The servo that moves a drone's left tail surface hangs in the open under the tail panel and needs a holder. Origin: the axis of the servo's arm; x outboard along it, y aft, z up.

- Servo: x −35 to −5, y −27 to 9, 15 mm thick and centred on z 0. It weighs 40 g with its arm.
- Its ears lie at x −13 to −11, with 2.4 mm holes at y 12.5 and −30.5.
- The panel's curved plywood underside is 8.5 mm above the axis at its lowest, and about a millimetre higher toward y −35 and 17.
- Ribs 3 mm thick stand behind that skin at x −32 and −7, glued to it.
- The rod rises 17° toward aft. It pulls the arm's end, at x 4 and about z −22, with up to 114 N, fore or aft: the servo's 2 N m when stalled at full throw, where the 22 mm arm is 37° off square to the rod.
- Rain, airflow, 0 to 40 °C.
- 60 a year.

At its hardest pull the rod's line passes 28.5 mm from the middle of the base, so the holder has to resist 114 × 0.0285 = 3.2 N m of rocking. I give it a base of 29 × 51 mm, bonded to the panel. Both ends of the base lie over a rib, so the thin skin is not left to bend. Base and skin are too thin to spread the pull evenly, so I count only the two strips over the ribs, each 3 × 51 mm. At their edge the rocking pulls with 3200 / (2 × 3 × 51² / 6) = 1.2 MPa. The rod's slope adds 34 N square to the panel, which the outer rib feels as 49 N, or 0.3 MPa more. That makes 1.5 MPa with the servo stalled. A sound epoxy bond takes more, and plywood some 2 MPa square to its face, so it holds.

The base's upper face has to follow the panel's curve, while its lower face is flat against the servo. It is about a millimetre thick in the middle. Printing in PA12 makes that shape without tools.

Two posts, 6.4 mm wide and 8 deep, stand down from the base behind the servo's ears. Each has a 1.8 mm pilot hole for a 2.2 mm tapping screw. The screws run along the servo's output, so the servo can be changed while the cradle stays bonded. Paint matches it to the panel.

CAD program (CadQuery, mm):

```python
"""Left servo cradle."""

import math
import cadquery as cq

BOND = 0.05

# The tail panel
SPAN = 526
NOSE = (822, 877)  # y of the leading edge at root and tip
HINGE = (980, 974)  # y of the hinge line at root and tip
HINGE_Z = 3.6
PARTING = 0  # z of the leading edge
RISE = 6.75  # of the upper surface, from the parting to the rear edge
CROWN = ((27, 22), (19, 16))  # fullness of the upper surface (fore, aft) at root and tip

SKIN_END = -3.4
ROD = 80
SERVO_THICK = 15
SERVO_XS = (-35, -5)
SERVO_EAR_XS = (-13, -11)
SERVO_HOLES = (-12.5, 30.5)
HORN = 85
SERVO_Z = -24


def hinge_of_tail():
    sweep = math.degrees(math.atan2(HINGE[1] - HINGE[0], SPAN))
    return cq.Location((0, HINGE[0], HINGE_Z), (0, 0, 1), sweep)


def servo_of(horn, servo_z):
    """Where the servo's arm turns, from the hinge."""
    return cq.Location((horn, -math.sqrt(ROD**2 - servo_z**2), servo_z))


def blend(ends, t):
    return ends[0] + (ends[1] - ends[0]) * t


def ordinate(end, s):
    """The underside (y, z) at root (0) or tip (1); s runs from 0 at the leading edge to 1 at the skin's rear edge."""
    u, (fore, aft) = s * s, CROWN[end]
    y = NOSE[end] + (HINGE[end] + SKIN_END - NOSE[end]) * (u + 0.02 * s * (1 - s))
    return y, PARTING - (u * RISE + s * (1 - u) * (fore * (1 - u) + aft * u))


def offset_ordinate(end, s, gap):
    """The underside, moved outward by the gap."""
    y, z = ordinate(end, s)
    if s == 0:
        return y - gap, z
    y0, z0 = ordinate(end, s - 1e-4)
    y1, z1 = ordinate(end, s + 1e-4)
    length = math.hypot(y1 - y0, z1 - z0)
    return y + gap * (z1 - z0) / length, z - gap * (y1 - y0) / length


def foil_wire(x, gap):
    """The section at x, from the parting down to the underside, from the leading edge to a little past the rear edge."""
    steps = [1.02 * (k / 18) ** 1.3 for k in range(19)]
    points = []
    for s in steps:
        root, tip = (offset_ordinate(end, s, gap) for end in (0, 1))
        points.append((blend((root[0], tip[0]), x / SPAN), blend((root[1], tip[1]), x / SPAN)))
    return (
        cq.Workplane("YZ", origin=(x, 0, 0))
        .spline(points, parameters=steps)
        .lineTo(points[-1][0], PARTING)
        .close()
        .val()
    )


# Bonded under the tail, which is too thin to take its servo inside; a rib stands behind the skin at each of its ends.
face = SERVO_THICK / 2
cradle = cq.Workplane("XY", origin=(SERVO_XS[0], -SERVO_HOLES[1] - 4, face)).box(
    SERVO_XS[1] - 1 - SERVO_XS[0], SERVO_HOLES[1] - SERVO_HOLES[0] + 8, 8, centered=False
)

# The two posts that a servo's ears are screwed to.
posts = (
    cq.Workplane("XY", origin=(SERVO_EAR_XS[0] - 4, 0, -4))
    .pushPoints([(0, -z) for z in SERVO_HOLES])
    .rect(8, 6.4)
    .extrude(face + 4)
)
screws = (
    cq.Workplane("YZ", origin=(SERVO_EAR_XS[1], 0, 0))
    .pushPoints([(-z, 0) for z in SERVO_HOLES])
    .circle(1.8 / 2)
    .extrude(-12)
)

tail = cq.Solid.makeLoft([foil_wire(x, BOND) for x in (0, 200)], True)
tail = tail.moved((hinge_of_tail() * servo_of(HORN, SERVO_Z)).inverse)

result = cradle.union(posts).cut(screws).cut(cq.Workplane(obj=tail))
```
